An airspeed probe sticks 118 mm out of a drone's port leading edge. It is bonded in a holder that forms a piece of that edge and must draw out forward for service, with two 4 mm hoses following it. You design the seat that stays in the wing.

Datum: the probe's axis where it crosses the leading edge; distances run aft.
- The holder is 22 wide, and its rear face is at 8.
- A tang on it reaches to 20. It is 6.6 high and runs from 7.5 inboard to 3.5 outboard.
- One 2.2 mm tapping screw comes from the front, 7.2 outboard, and ends at 14.5.
- The hoses lie side by side, 4.5 apart.

The wing here is about 30 thick on a chord of 256, with 0.9 mm skins notched round the holder. Strips that back the leading edge end 15.5 to either side. Loads are the odd knock on the probe. 150 a year.

The probe must come back to the same angle each time, and a knock at its tip works on a long lever. So the seat is a solid block that fills the nose of the wing and is bonded to both skins. Sintered PA12 follows the tapering, cambered section directly.

The block is 30 wide and runs to 20 mm behind the leading edge. Its front is cut away to 8 mm over a width of 22.6, so the holder lands on a flat face between two cheeks, with 0.3 a side.

Behind that face an opening of 11.3 x 6.9 takes the tang with 0.15 a side, which keeps the holder from turning. The flat face sets the probe's angle, as the screw draws the holder onto it: over the tang's 12 mm the play alone would let the probe tilt about 1.4°. The opening goes right through, and both hoses fit in it side by side, so their joints can be pulled out into the open. The screw's 1.7 pilot hole stands beside it with 2.7 mm of nylon between, and holds 6.5 of thread.

The model, in FreeCAD:

```python
"""Pitot mount. Bonded in the port leading edge; both hoses come out through the tang's opening.

The origin is the leading edge at the root of the outer wing panel; x runs aft, y to starboard, z up.
The brief's datum lies at (74.4, -429, 0.5).
"""

import math
import FreeCAD as App
import Part
from FreeCAD import Vector

SKIN = 0.9
EDGE = 0.6  # half the thickness of a trailing edge
SKIN_GAP = 0.18  # glue line between a skin and what is bonded to it
SLACK = 0.2  # more glue under wide faces, where a drawn sheet's free side waves
RUN_OUT = 40
FIT = 0.15  # play a side in a sintered or laser-cut socket
SEAM = 0.3  # gap round a cover
ROUTED_R = 1.8  # inside corners of a routed opening
CHORD, WING_THICK = 325, 39
CAMBER = 0.25  # as a share of the thickness: NACA 3412
ROOT_ROW = (0, 0, CHORD, WING_THICK)  # station, leading edge, trailing edge, thickness
PANEL_ROWS = ((-RUN_OUT, -7, 324.5, 39.8), ROOT_ROW, (280, 49, 329, 33.5), (560, 98, 333, 28), (640, 115, 334, 26),
              (690, 134, 335, 23), (727, 160, 335, 19), (754, 193, 336, 14), (773, 238, 336, 8), (782.5, 295, 336, 2.5))
PITOT_Y = 429
PITOT_IN = 26
PITOT_TAIL = 6
PITOT_MOUNT_W = 30
PITOT_Z = 0.5
HOLDER_W, HOLDER_L, HOLDER_TANG, HOLDER_SCREW = 22, 8, ((-7.5, 3.5), 6.6), (7.2, 5)  # the tang's width and height; the screw's place and seat
TAPPING_PILOT = 1.7


def along(rows, at):
    """The row at a station, on curves that pass through the rows and never overshoot them."""
    rates = [[(v - u) / (b[0] - a[0]) for u, v in zip(a, b)] for a, b in zip(rows, rows[1:])]
    slopes = [rates[0], *([2 * p * q / (p + q) if p * q > 0 else 0 for p, q in zip(a, b)] for a, b in zip(rates, rates[1:])), rates[-1]]
    k = min(max(sum(r[0] <= at for r in rows) - 1, 0), len(rows) - 2)
    h = rows[k + 1][0] - rows[k][0]
    t = (at - rows[k][0]) / h
    return [(1 + 2 * t) * (1 - t) ** 2 * a + t * (1 - t) ** 2 * h * p + t * t * (3 - 2 * t) * b + t * t * (t - 1) * h * q
            for a, b, p, q in zip(rows[k], rows[k + 1], slopes[k], slopes[k + 1])]


def foil(s, thick, camber):
    """Height of a NACA four-digit surface over its chord at the share s; the lower surface has the camber turned round."""
    half = 5 * (0.2969 * math.sqrt(s) - 0.126 * s - 0.3516 * s ** 2 + 0.2843 * s ** 3 - 0.1036 * s ** 4)
    mean = s * (0.8 - s) / 0.16 if s < 0.4 else (1 - s) * (s + 0.2) / 0.36
    return thick * (half + camber * mean) + EDGE * s


def contour(row, camber, side, wall, sweep, end):
    """Points (x, z) of one surface from the nose to x = end, wall inside the outer one."""
    _, le, te, thick = row
    nose = wall * math.hypot(1, sweep)
    reach = (end - le - nose) / (te - le - nose - wall)
    points = [(le + nose, 0)]
    for k in range(1, 17):
        s = reach * (k / 16) ** 2
        high = foil(s, thick, side * camber)
        slope = math.atan2(foil(s + 1e-4, thick, side * camber) - high, 1e-4 * (te - le))
        points.append((le + nose + s * (te - le - nose - wall), side * (high - wall * (1 - (1 - 2 * s) * math.sin(slope)) / math.cos(slope))))
    return points


def spline(points):
    curve = Part.BSplineCurve()
    curve.interpolate(Points=points, Parameters=[float(i) for i in range(len(points))])
    return curve.toShape()


def aerofoil(row, camber, wall, sweep, end, slack):
    """A whole section as a wire at its station, wall inside the skin's outside and slack more behind its nose, cut off at x = end."""
    upper, lower = ([Vector(x, row[0], z - side * slack * min(max(x - row[1] - 1, 0) / 2, 1))
                     for x, z in contour(row, camber, side, wall, sweep, end)] for side in (1, -1))
    return Part.Wire([spline(upper[::-1] + lower[1:]), Part.makeLine(lower[-1], upper[-1])])


def block_section(row, camber, sweep, end):
    return aerofoil(row, camber, SKIN + SKIN_GAP, sweep, end, SLACK)


PITOT_X = along(PANEL_ROWS, PITOT_Y)[1]
SWEEP = PANEL_ROWS[2][1] / PANEL_ROWS[2][0]
PROBE = Vector(PITOT_X, PITOT_Y, PITOT_Z)  # as drawn for starboard

holder_plan = Part.makeBox(HOLDER_L + 10, HOLDER_W + 2 * SEAM, 40, Vector(-10, -HOLDER_W / 2 - SEAM, -20))
holder_plan = holder_plan.makeFillet(ROUTED_R, [e for e in holder_plan.Edges if e.BoundBox.ZLength > 1])

(inboard, outboard), height = HOLDER_TANG
holder_tang = Part.makeBox(PITOT_IN - PITOT_TAIL + 5 * FIT - (HOLDER_L - 1), outboard - inboard + 2 * FIT, height + 2 * FIT,
                           Vector(HOLDER_L - 1, inboard - FIT, -height / 2 - FIT))

holder_screw = Part.makeCylinder(TAPPING_PILOT / 2, PITOT_IN, Vector(0, HOLDER_SCREW[0], 0), Vector(1, 0, 0))

wires = [block_section(along(PANEL_ROWS, y), CAMBER, SWEEP, PITOT_X + PITOT_IN - PITOT_TAIL)
         for y in (PITOT_Y - PITOT_MOUNT_W / 2, PITOT_Y + PITOT_MOUNT_W / 2)]
mount = Part.makeLoft(wires, True, True)
for tool in (holder_plan, holder_tang, holder_screw):
    mount = mount.cut(tool.translated(PROBE))

result = mount.mirror(Vector(0, 0, 0), Vector(0, 1, 0))
Part.show(result)
```
